A stepper motor's rotor has two toothed cores, each 12.5 mm long, with an axially magnetised ring, 33 mm outside and 12.8 mm inside, between them. Design the sheet they are stacked from. One sheet must serve both cores, although the rear core's teeth have to stand half a tooth pitch from the front one's.

The stator bore is 35 mm, with teeth at 7.2° pitch, and the gap is 0.07 mm. The shaft's seat is 12.47 mm in diameter. Its keyway is 3 mm wide, with its floor 5.25 mm from the axis. The cores are bonded to the seat and transmit 0.8 N·m. Flux in the teeth changes at up to 2,267 Hz.

The plan is 12,000 cores a year.

Fast-changing flux calls for thin insulated sheet: 0.5 mm M400-50A, 25 to a core. That is 300,000 a year, so it is stamped.

The sheet has 50 teeth at the stator's 7.2° pitch, with gaps 1.3 mm wide and 0.8 mm deep. The trick is in the bore. Its tongue stands 1.8° off a tooth gap. When a core is turned over, the offset changes sides, and the two cores stand 3.6° apart in the same keyway. Two 2 mm holes on one diagonal take stacking pins and show which way up a core lies.

The tongue is 2.98 mm wide and stops 0.1 mm above the keyway's floor. The full torque gives 0.8 / 0.0058 = 138 N, under 3 N for each of 50 tongues.

The finished diameter is 34.86 mm. Stamping leaves stock on the teeth, which are ground after bonding.

The part in CadQuery (millimetres):

```python
"""Rotor lamination."""

import cadquery as cq

SHEET = 0.5
BORE_D = 35
TOOTH_GAP = 1.3
TOOTH_H = 0.8
TOOTH_ROOT_R = 0.5
TEETH = 50
TOOTH_STEP = 360 / TEETH
AIR_GAP = 0.07
ROTOR_D = BORE_D - 2 * AIR_GAP
CORE_BORE = 12.5
KEYWAY_W, KEYWAY_FLOOR = 3, 5.25
TONGUE_W, TONGUE_TIP = KEYWAY_W - 0.02, KEYWAY_FLOOR + 0.1
TONGUE_RELIEF = (0.8, 1.4)  # beside each flank
TONGUE_R = 0.25
TONGUE_TURN = TOOTH_STEP / 4  # off a tooth gap: the rear core, turned over, stands half a tooth from the front one
INDEX_R, INDEX_D, INDEX_ANGLE = 11, 2, 45  # for the stacking pins; they show which way up a core lies


def keyed_bore():
    """The rotor sheet's bore, with a tongue on the y axis."""
    tongue = (
        cq.Workplane("XY")
        .center(0, TONGUE_TIP + TONGUE_W / 2)
        .rect(TONGUE_W, TONGUE_W)
        .extrude(SHEET)
        .edges("|Z")
        .fillet(TONGUE_R)
    )
    reliefs = (
        cq.Workplane("XY")
        .center(0, (TONGUE_TIP + CORE_BORE / 2) / 2)
        .rarray(TONGUE_W + TONGUE_RELIEF[0], 1, 2, 1)
        .rect(*TONGUE_RELIEF)
        .extrude(SHEET)
        .edges("|Z")
        .fillet(TONGUE_R)
    )
    return cq.Workplane("XY").circle(CORE_BORE / 2).extrude(SHEET).cut(tongue).union(reliefs)


def rotor_gap_spots():
    return cq.Workplane("XY").polarArray(ROTOR_D / 2, 90 + TONGUE_TURN, 360, TEETH)


gaps = (
    rotor_gap_spots()
    .rect(2 * TOOTH_H, TOOTH_GAP)
    .extrude(SHEET)
    .edges("|Z")
    .fillet(TOOTH_ROOT_R)
)

result = (
    cq.Workplane("XY")
    .circle(ROTOR_D / 2)
    .polarArray(INDEX_R, INDEX_ANGLE, 360, 2)
    .circle(INDEX_D / 2)
    .extrude(SHEET)
    .cut(keyed_bore())
    .cut(gaps)
)
```
